Carrier for the coil of a 5 kW induction wok hob, 800 a year. Datum: centre of the wok's sphere, z up.

- Above it lies an insulating sheet; its underside is a sphere of radius 258.5 mm.
- The coil is one 4.6 mm litz wire in 16 turns, at radii 24 to 66 and 84 to 126 mm, pitch 6. In one sector the turns step outward. The wire's inner end leaves downward through the former at radius 24, at 110°.
- Nine curved ferrite bars, 15 × 5 mm, lie radially underneath, radius 40 to 125.
- An 8 mm infrared sensor looks up at radius 75, at 190°. A thermistor and a thermal cut-out sit beside it at radius 94, and must not touch the winding.
- Three M4 standoffs end at z −225.2, radius 193, at 90°, 210° and 330°.

It carries 1 kg. The wire takes 56 A at up to 40 kHz, cooled by air from below; the cut-out opens at 130 °C.

Metal would heat up in this field, so the former is plastic: PBT with 30 % glass, flame retardant, which keeps its shape at 130 °C. It is moulded, because holding each turn takes 18 ribs on each of eight spokes, 144 in all, and machining them every time would cost too much.

The body is a 3 mm dish with an inner radius of 265.5 mm, cut down to a hub, a rim and nine spokes 19 mm wide, so air reaches the wire. The ribs leave slots of about 4.7 mm for the 4.6 mm wire. They stand 5.5 mm high, above the wire but 1.5 mm below the insulating sheet. The ninth spoke has no ribs; there the turns step outward.

Pockets 2.5 mm deep locate the ferrites underneath. A web between two spokes separates both temperature sensors from the winding, and a boss holds the infrared one. Three ears reach the standoffs.

Ribs and bosses taper so that a two-part mould releases them. The sprue sits at the pole and is drilled out to 14 mm.

The model, in CadQuery:

```python
"""Coil former."""

from math import cos, radians, sin, sqrt, tan
import cadquery as cq


def polar(r, angle):
    return r * cos(radians(angle)), r * sin(radians(angle))


CLEAR = {3: 3.4, 4: 4.5, 5: 5.5, 6: 6.6}
DECK_Z = 178
SKIN = 1.2
POST_H = 20
HOB_Z = DECK_Z - SKIN - POST_H
WOK_CENTRE = 352
COIL_WIRE, COIL_PITCH, COIL_SLOTS, COIL_FROM = 4.6, 6, 18, 24  # 28 uH and 1.6 ohm with the wok: 56 A at 5 kW
EYE_R, EYE_ANGLE, EYE_D, EYE_BOSS = 75, 190, 8, (12, 7)  # the wok sensor looks up between two turns, at the hottest ring
TURNS = [r for r in range(COIL_FROM, COIL_FROM + COIL_SLOTS * COIL_PITCH, COIL_PITCH) if abs(r - EYE_R) > COIL_PITCH]
EYE = polar(EYE_R, EYE_ANGLE)
SENSOR_WEB = (70, 113)
FORMER_R, FORMER_T, FORMER_RINGS, SPOKES, SPOKE_W = 265.5, 3, (7, 30, 131, 146), 9, 19
RIB_T, RIB_H, COMB_W, FERRITE_SPAN, FERRITE, POCKET_H = 1.3, 5.5, 7, (40, 125), (15, 5), 2.5
EAR_R, EAR_W, EAR_ANGLES, COIL_POST_H = 193, 24, (90, 210, 330), 30
EARS = [polar(EAR_R, a) for a in EAR_ANGLES]
EAR_Z = HOB_Z - COIL_POST_H
SPOKE_ANGLES = [EAR_ANGLES[0] + 360 * k / SPOKES for k in range(SPOKES)]
COIL_START = SPOKE_ANGLES[0] + 20


def spots(r, angles):
    """Places at a distance from the axis, turned to face outwards."""
    return [cq.Location((*polar(r, a), 0), (0, 0, 1), a) for a in angles]


def turned(body, angle):
    return body.rotate((0, 0, 0), (0, 0, 1), angle)


def depth_at(radius, r):
    """The height of a sphere's underside about the origin, at a distance from the axis."""
    return -sqrt(radius ** 2 - r * r)


def bowl(inner, outer, start, end):
    """A spherical shell under the origin, between two distances from the axis."""
    middle = (start + end) / 2
    return (
        cq.Workplane("XZ")
        .moveTo(start, depth_at(inner, start))
        .threePointArc((middle, depth_at(inner, middle)), (end, depth_at(inner, end)))
        .lineTo(end, depth_at(outer, end))
        .threePointArc((middle, depth_at(outer, middle)), (start, depth_at(outer, start)))
        .close()
        .revolve(360, (0, 0), (0, 1))
    )


def dish(reach):
    """A dish that runs out into a flat rim at the height of the ears."""
    z, outer = EAR_Z - WOK_CENTRE, FORMER_R + FORMER_T
    knee, heel = sqrt(FORMER_R ** 2 - z * z), sqrt(outer ** 2 - (z - FORMER_T) ** 2)
    return (
        cq.Workplane("XZ")
        .moveTo(0, -FORMER_R)
        .threePointArc((knee / 2, depth_at(FORMER_R, knee / 2)), (knee, z))
        .lineTo(reach, z)
        .lineTo(reach, z - FORMER_T)
        .lineTo(heel, z - FORMER_T)
        .threePointArc((heel / 2, depth_at(outer, heel / 2)), (0, -outer))
        .close()
        .revolve(360, (0, 0), (0, 1))
    )


def comb():
    """The ribs on one spoke, one on each side of every turn, with a degree of draft."""
    low, high = -FORMER_R - FORMER_T, depth_at(FORMER_R - RIB_H, FORMER_RINGS[2])
    lean = (high - low) * tan(radians(1))
    section = cq.Workplane("XZ")
    for r in sorted({turn + side * COIL_PITCH / 2 for turn in TURNS for side in (-1, 1)}):
        root, tip = depth_at(FORMER_R + 1, r), depth_at(FORMER_R - RIB_H, r)
        section = section.polyline([
            (r - RIB_T / 2, root),
            (r + RIB_T / 2, root),
            (r + RIB_T / 2 - 0.12, tip),
            (r - RIB_T / 2 + 0.12, tip),
        ]).close()
    ribs = turned(section.revolve(30, (0, 0), (0, 1)), -15)
    wedge = (
        cq.Workplane("YZ")
        .polyline([(-COMB_W / 2, low), (COMB_W / 2, low), (COMB_W / 2 - lean, high), (lean - COMB_W / 2, high)])
        .close()
        .extrude(FORMER_RINGS[3])
    )
    return ribs.intersect(wedge)


def ferrite_pockets():
    (start, end), under = FERRITE_SPAN, FORMER_R + FORMER_T
    shell = bowl(under - 1, under + POCKET_H, FORMER_RINGS[1], FORMER_RINGS[2])
    frames = (
        cq.Sketch()
        .push(spots((start + end) / 2, SPOKE_ANGLES))
        .rect(end - start + 5, SPOKE_W)
        .rect(end - start + 2, FERRITE[0] + 0.6, mode="s")
        .reset()
    )
    walls = cq.Workplane("XY").placeSketch(frames).extrude(-2 * FORMER_R)
    return turned(shell, SPOKE_ANGLES[0] + 180 / SPOKES).intersect(walls)


EYE_Z = depth_at(FORMER_R + FORMER_T / 2, EYE_R)


def former_moulding():
    """Combs hold the turns, pockets the ferrites; a web between two spokes parts the sensors from the winding."""
    _, hub, inner, rim = FORMER_RINGS
    ribs, (boss, below) = comb(), EYE_BOSS
    web = [polar(r, EYE_ANGLE + side * 180 / SPOKES) for r, side in zip((*SENSOR_WEB, *SENSOR_WEB[::-1]), (-1, -1, 1, 1))]
    plan = (
        cq.Sketch()
        .circle(rim)
        .circle(inner, mode="s")
        .circle(hub)
        .push(spots((inner + hub) / 2, SPOKE_ANGLES))
        .rect(inner - hub + 10, SPOKE_W)
        .reset()
        .polygon([*web, web[0]])
        .push(spots((rim - 2 + EAR_R) / 2, EAR_ANGLES))
        .slot(EAR_R - rim + 2, EAR_W)
        .reset()
        .push(EARS)
        .circle(CLEAR[4] / 2, mode="s")
        .reset()
        .push([polar(TURNS[0], COIL_START)])
        .circle(COIL_WIRE / 2 + 1, mode="s")
        .reset()
        .clean()
    )
    former = dish(EAR_R + EAR_W).intersect(cq.Workplane("XY").placeSketch(plan).extrude(-2 * FORMER_R))
    former = former.union(ferrite_pockets())
    for angle in SPOKE_ANGLES[1:]:
        former = former.union(turned(ribs, angle))
    for up, height in ((1, RIB_H), (-1, below)):
        cone = cq.Solid.makeCone(boss / 2, boss / 2 - 0.15, height, cq.Vector(*EYE, EYE_Z), cq.Vector(0, 0, up))
        former = former.union(cq.Workplane(obj=cone))
    return former.cut(cq.Workplane("XY").pushPoints([EYE]).circle((EYE_D + 0.1) / 2).extrude(-2 * FORMER_R))


result = former_moulding().cut(cq.Workplane("XY").circle(FORMER_RINGS[0]).extrude(-2 * FORMER_R))
```
